One floor plate for the rover, on a frame 750 mm wide. Origin at the rover's centre, x right, y forward, in mm.

Below: side rails at x ±360, a cross rail at y 295.5 and a centre rail that runs from the rear and ends against it, all 30 wide, with slots for M6 nuts. Gusset feet 60 wide reach 65 in from the frame's edge at y 295.5.

Above:
- body posts, M8 from below into their ends: x ±232.55, y −353 and 323
- mast, M12 from below into its end: 0, 365.5
- battery saddle, M6: x ±82.7, y −62 and 222, to shift 25 either way for balance
- circuit board, M3: x 0 and ±105, y −212 and −148
- its cover, M4: x ±139, y −235 and −125
- shell, M4: x ±330, y −340, −70 and 200; its walls stand at y −370 and 392
- cable clips, M4: x ±246 and ±281, y 0 and 110
- payload mounts, M6 into the rails: y −210, −150, 110 and 170

Payload 150 kg, batteries 26 kg.

Most of what stands on this plate is fitted from above, with the frame in the way below. So the plate itself carries the threads. At 6 mm thick, an M6 thread gets its full diameter of engagement and no loose nuts are needed.

It is one sheet of 6061, 748 × 790 mm, laser-cut, then drilled and tapped. It reaches 15 mm behind the shell's rear wall and 13 mm ahead of its front wall. Two notches, 100 mm long and 66 mm deep, let the gusset feet stand directly on the rails.

The payload's screws pass through plain holes into the rails, so its 1,500 N only squeezes the plate. The batteries do bend it, but the centre rail halves the span to about 330 mm. Three rows of threads, 25 mm apart, let the battery saddle shift for balance. Eight M6 screws along the side rails hold the plate down.

The part in FreeCAD (millimetres):

```python
"""Deck."""

import math
import FreeCAD as App
import Part
from FreeCAD import Vector

WHEELBASE = 1182
SIDE_ARM = WHEELBASE / 4
SLOT8, SLOT10 = (30, 8.2, 2.1, 16.5, 4.8, 9, 6.8, 2), (45, 10.2, 4.5, 20, 8.3, 12.5, 10.2, 3)
BAR, MAST = SLOT8[0], SLOT10[0]
ANGLE_LEG = 40
FRAME_W = 750
RAIL_X = (FRAME_W - BAR) / 2
DECK_T, DECK_REAR, DECK_FRONT, DECK_SCREWS_Y = 6, -385, 405, (-350, -70, 210, 380)
DECK_LANES = (270, 235)
DECK_CLIPS_Y = (110, 0)
PAYLOAD_YS = (-180, 140)
PAYLOAD_SCREW = 30
BRACKET_STEM = 96
GUSSET_D = 65
BODY_REAR = -370
SKIN = 1.5
RACK_X = 465.1
POST_X, POST_YS = RACK_X / 2, (BODY_REAR + SKIN + 0.5 + BAR / 2, 323)
SKIRT_SCREW_X = 330
SKIRT_SCREWS_Y = (-340, -70, 200)
BATTERY = (165, 197, 170)
BATTERY_Y = 80
BATTERY_X = BATTERY[0] / 2 + 0.2
SADDLE_STEP = 25
STRAP_SCREW = 142
EBOX_Y = -180
EBOX_W = 250
EBOX_L = 150
EBOX_FOOT = 22
POWER_HOLES = [(x, y) for x in (-105, 0, 105) for y in (-32, 32)]
MAST_Y = POST_YS[1] + (ANGLE_LEG + MAST) / 2
CLEAR = {3: 3.4, 4: 4.5, 5: 5.5, 6: 6.6, 8: 9, 12: 13}
CLIP_REACH = 11
BOTH = (-1, 1)


def drill(part, table):
    """Cuts a table of holes in the part."""
    tools = [Part.makeCylinder(d / 2, DECK_T, Vector(x, y, 0)) for d, spots in table.values() for x, y in spots]
    return part.cut(tools)


def rounded_plate(x, y, width, length, radius):
    """A plate of the deck's thickness, centred on x, y, with rounded corners."""
    plate = Part.makeBox(width, length, DECK_T, Vector(x - width / 2, y - length / 2, 0))
    return plate.makeFillet(radius, [e for e in plate.Edges if e.BoundBox.ZLength > DECK_T / 2])


POSTS = [(side * POST_X, y) for y in POST_YS for side in BOTH]
DECK_CLIPS = [(side * x, y) for side in BOTH for x in DECK_LANES for y in DECK_CLIPS_Y]
EBOX_SCREWS = [(a * (EBOX_W / 2 + EBOX_FOOT - 8), b * (EBOX_L / 2 - 20)) for a in BOTH for b in BOTH]
STRAP_SCREWS = [(side * BATTERY_X, end * STRAP_SCREW) for side in BOTH for end in BOTH]
PAYLOAD_SCREWS_Y = [y + end * PAYLOAD_SCREW for y in PAYLOAD_YS for end in BOTH]
# diameter and spots of each set of through holes
DECK_HOLES = {"rails": (CLEAR[6], [(side * RAIL_X, y) for side in BOTH for y in DECK_SCREWS_Y]),
              "posts": (CLEAR[8], POSTS),
              "mast": (CLEAR[12], [(0, MAST_Y)]),
              "payload": (CLEAR[6], [(side * RAIL_X, y) for side in BOTH for y in PAYLOAD_SCREWS_Y]),
              "saddle": (6, [(x, BATTERY_Y + y + k * SADDLE_STEP) for x, y in STRAP_SCREWS for k in (-1, 0, 1)]),  # the rows trim the centre of mass
              "board": (3, [(x, y + EBOX_Y) for x, y in POWER_HOLES]),
              "cover": (4, [(x, y + EBOX_Y) for x, y in EBOX_SCREWS]),
              "shell": (4, [(side * SKIRT_SCREW_X, y) for side in BOTH for y in SKIRT_SCREWS_Y]),
              "clips": (4, [(x + math.copysign(CLIP_REACH, x), y) for x, y in DECK_CLIPS])}

deck = rounded_plate(0, (DECK_FRONT + DECK_REAR) / 2, FRAME_W - 2, DECK_FRONT - DECK_REAR, 5)
for side in BOTH:
    deck = deck.cut(rounded_plate(side * FRAME_W / 2, SIDE_ARM, 2 * GUSSET_D + 4, BRACKET_STEM + 4, 3))
deck = drill(deck, DECK_HOLES)

result = deck
Part.show(result)
```
